This part stands on a drone motor's flat top and houses the moving half of a quick-release propeller lock. All sizes are from the rotor's axis and that top face. A 4 mm shaft passes through the middle, and four M2 screws on a radius of 11.4 mm come down from a cover plate, whose underside is at 9 mm, into the motor. Inside, a latch reaching 9.1 mm from the axis rests with its underside at 6 mm, is pushed 1.6 mm down and turns 45 degrees. A spring 6 mm across and 5 mm long as fitted pushes it up, and must stay put when the propeller is off. Air windows in the motor begin at a radius of 16.6 mm and stay open. The lock passes 0.5 N m and 16 N of thrust, gets soaked in sea water and must drain. Yearly need: 12,000.

A round cup that must run true is a turning job. It is 6061-T6 aluminium, bored from one end, drilled in a jig and anodised against salt.

The 19 mm bore leaves 0.4 mm round the latch's 9.1 mm sweep. The outside is 28.5 mm, clear of the motor's air windows. In that wall the 2.2 mm screw holes have 0.8 mm of metal inside them and 1.75 mm outside. The thin side is acceptable because the screws clamp the wall in compression. At 0.5 N m each carries only 0.5 / (4 × 0.0114) = 11 N sideways.

The floor is 1.8 mm thick. A recess in it, 5.8 mm across, puts the spring's foot at 1 mm, which gives the 5 mm fitted length. It is 0.2 mm tighter than the spring, so it grips the end coil when nothing presses from above.

The shaft hole is 4.1 mm. Two 1.5 mm holes run out through the wall just above the floor, on opposite sides and between the screws, and drain the cup.

CAD program (CadQuery, mm):

```python
"""Hub base."""

import cadquery as cq

SHAFT_D = 4
HUB_D, HUB_H, HUB_BORE, HUB_FLOOR, HUB_SCREW_R = 28.5, 9, 19, 1.8, 11.4
HUB_HOLE = 2.2
HUB_DRAIN = 1.5
SPRING_SEAT_D, SPRING_Z = 5.8, 1  # grips the spring's end coil when the propeller is off

HUB_DRAINS = cq.Plane(origin=(0, 0, HUB_FLOOR + HUB_DRAIN / 2 + 0.1), xDir=(0, 0, 1), normal=(1, 1, 0))
drains = cq.Workplane(HUB_DRAINS).circle(HUB_DRAIN / 2).extrude(HUB_D / 2 + 1, both=True)

base = (
    cq.Workplane("XY")
    .circle(HUB_D / 2)
    .extrude(HUB_H)
    .faces(">Z")
    .edges()
    .chamfer(0.3)
    .faces(">Z")
    .workplane()
    .hole(HUB_BORE, HUB_H - HUB_FLOOR)
    .faces(">Z")
    .workplane()
    .hole(SPRING_SEAT_D, HUB_H - SPRING_Z)
    .faces(">Z")
    .workplane()
    .hole(SHAFT_D + 0.1)
    .faces(">Z")
    .workplane()
    .polarArray(HUB_SCREW_R, 0, 360, 4)
    .hole(HUB_HOLE)
    .cut(drains)
)

result = base
```
